- Feeds two pumps from the outlet under a drone's spray tank and lets the tank drain.
- Datum: where the pumps' common axis (x) crosses the outlet's axis (z up).
- Tank: a flat HDPE pad at z = 26 with a 20 mm outlet and an O-ring 32 x 2.5 mm in the pad. Four 4.2 mm tapping screws at x = ±18, y = ±23, driven from below; heads 8 mm.
- Pumps: one each way along x, 0.5 kg, held by an M36x2 union nut of 46 mm diameter that grips 8 mm back from the joint, on a flat gasket 25 mm inside.
- Below: an M36x2 cap with a filter cartridge, 24.4 mm in diameter, that reaches up to the outlet.
- Flow 20 L/min in all; suction side, under 0.1 bar.
- Pesticides, vibration. 400 a year.

Four mouths meet in one body, so I mould it in glass-filled polypropylene, which resists most farm chemicals and is stiff enough to carry the pumps. Four tapered side cores form the bores.

The three M36x2 threads are cut on a lathe from extra stock. This doesn't save unscrewing cores: these are outside threads whose axes lie in the mould's parting plane, so its two halves could form them. Turning adds three set-ups a piece, but leaves no flash across the threads.

The pump stubs end at x = ±39. Each nut then reaches back to 31, clear of the 48 mm wide flange. The drain stub ends 30 mm down. The upper bore is 24.6 mm at its narrowest, so the filter slides in from below with 0.2 mm to spare.

The flange is 4 mm thick and 60 mm long. Its screws at y = ±23 leave 1 mm between their heads and the 36 mm stubs, so a driver goes straight up. Its flat top closes on the O-ring.

The model, in CadQuery:

```python
"""Manifold."""

import cadquery as cq

SIDES = (1, -1)
CLEAR = {3: 3.4, 4: 4.5, 5: 5.5, 6: 6.6, 8: 9}

TANK_FLOOR = 118
OUTLET_T = 10
OUTLET_Z, FLANGE_SCREWS = TANK_FLOOR - OUTLET_T, [(a * 18, b * 23) for a in SIDES for b in SIDES]
PUMP_Z = 82
UNION_D = 36
UNION_BORE = 28.5
UNION_THREAD = 10
MANIFOLD_L = 39
DRAIN_L = 30
INLET_BORE = 24.6
MANIFOLD_SEAT = OUTLET_Z - PUMP_Z
FLANGE_W, FLANGE_L, FLANGE_T, FLANGE_DRAFT = 24, 30, 4, 0.3


def manifold_bores():
    """What the four side cores form: the two pump mouths, the drain and the inlet."""
    cores = []
    for along, length, root, mouth in (
        ((1, 0, 0), MANIFOLD_L, UNION_BORE - 0.8, UNION_BORE),
        ((-1, 0, 0), MANIFOLD_L, UNION_BORE - 0.8, UNION_BORE),
        ((0, 0, -1), DRAIN_L, 26.4, UNION_BORE),
        ((0, 0, 1), MANIFOLD_SEAT, INLET_BORE, INLET_BORE + 0.6),
    ):
        cores.append(cq.Solid.makeCone(root / 2, mouth / 2, length, cq.Vector(0, 0, 0), cq.Vector(*along)))
    return cores


def flange():
    """The flange, drafted from its middle towards both ends."""
    sections = []
    for y, by in ((-FLANGE_L, FLANGE_DRAFT), (0, 0), (FLANGE_L, FLANGE_DRAFT)):
        x, z = FLANGE_W - by, MANIFOLD_SEAT - FLANGE_T + by
        corners = [(-x, y, z), (x, y, z), (x, y, MANIFOLD_SEAT), (-x, y, MANIFOLD_SEAT)]
        sections.append(cq.Wire.makePolygon([cq.Vector(*c) for c in corners], close=True))
    return cq.Workplane(obj=cq.Solid.makeLoft(sections, True))


def manifold_moulding():
    """The body with its stubs at finished size."""
    upright = (
        cq.Workplane("XZ")
        .polyline([
            (0, -DRAIN_L),
            (UNION_D / 2, -DRAIN_L),
            (UNION_D / 2, UNION_THREAD - DRAIN_L),
            (16, 0),
            (16, MANIFOLD_SEAT),
            (0, MANIFOLD_SEAT),
        ])
        .close()
        .revolve(360, (0, 0), (0, 1))
    )
    manifold = (
        cq.Workplane("YZ")
        .circle(UNION_D / 2)
        .extrude(MANIFOLD_L, both=True)
        .union(upright)
        .union(flange())
    )
    for core in manifold_bores():
        manifold = manifold.cut(cq.Workplane(obj=core))
    return manifold


moulding = manifold_moulding()
holes = (
    cq.Workplane("XY", origin=(0, 0, MANIFOLD_SEAT - FLANGE_T))
    .pushPoints(FLANGE_SCREWS)
    .circle(CLEAR[4] / 2)
    .extrude(FLANGE_T + 0.2)
)

result = moulding.cut(holes)
```
